Job: the fixed side of a wing's stroke hinge on a microrobot. Two identical faces, one on each side of a 0.025 mm film, make one fixed leg; a robot has two legs, so 160 faces a year.

Take x outboard from the stroke axis and z from mid-height. The moving arm's faces start at x = +0.1 and are 1.25 mm high. The film between bends up to 44 degrees each way, and its strain should stay under 5%.

Inboard stands a cross web, 0.16 mm thick, its outer face at x = −1.17, with an opening 0.57 mm high and 0.25 mm wide, centred on z = 0. The leg must stop against this web and also be held in the opening. Behind the leg lies a flat carbon tongue, 1.25 mm high, from the web to x = −0.3, for gluing. Further in, the muscle's end comes out to x = −1.78; stay 0.2 mm clear. The hinge reacts 0.36 N along x.

Stiffness at little thickness points to carbon laminate, here 0.09 mm, laser-cut while still hanging in its ply so that pins can align it with the arm.

The outboard edge is at x = −0.1. With the arm at +0.1 that frees 0.2 mm of film, and 44 degrees strains it 0.0125 × 0.77 / 0.2 = 4.8%.

From there the face runs inboard at the full 1.25 mm height to a shoulder at x = −1.16. The shoulder stops on the web with 0.01 mm for glue, and so sets the stroke axis without measuring.

A key 0.55 mm high carries on through the opening to x = −1.56. Two faces, the film and two 0.0125 mm bond plies make it 0.23 mm thick, which leaves 0.01 mm on each side for glue. It stands 0.23 mm proud of the web's inner face, enough for a glue fillet, and stays 0.22 mm clear of the muscle's end.

The lap on the tongue is 0.86 × 1.25 = 1.1 mm², so 0.36 N shears the glue at only 0.33 MPa.

The model, in CadQuery:

```python
"""Ground link, drawn lying flat: x runs outboard from the stroke axis as in the brief, y is the brief's z (height), and z is the sheet's thickness."""

import cadquery as cq

GLUE = 0.01  # a cyanoacrylate bond line; the fits need an ultraviolet laser, which holds this
FRAME_SHEET = 0.16
WEB_X = 5.65
FACE_SHEET = 0.09
LINK_HEIGHT = 1.25
STROKE_FLEXURE = 0.2
STROKE_X = 6.9
SHOULDER = STROKE_X - WEB_X - FRAME_SHEET / 2 - GLUE  # the ground link stops on the cross web, so far inboard of the stroke axis
KEY_HEIGHT, KEY_LENGTH = 0.55, 0.4  # its key passes through a mortise of the web, and stands proud to take a fillet of glue


def ground_points(end):
    half, key = LINK_HEIGHT / 2, KEY_HEIGHT / 2
    upper = [(end, half), (-SHOULDER, half), (-SHOULDER, key), (-SHOULDER - KEY_LENGTH, key)]
    return [*upper, *[(x, -y) for x, y in reversed(upper)]]


face = (
    cq.Workplane("XY")
    .polyline(ground_points(-STROKE_FLEXURE / 2))
    .close()
    .extrude(FACE_SHEET / 2, both=True)
)

result = face
```
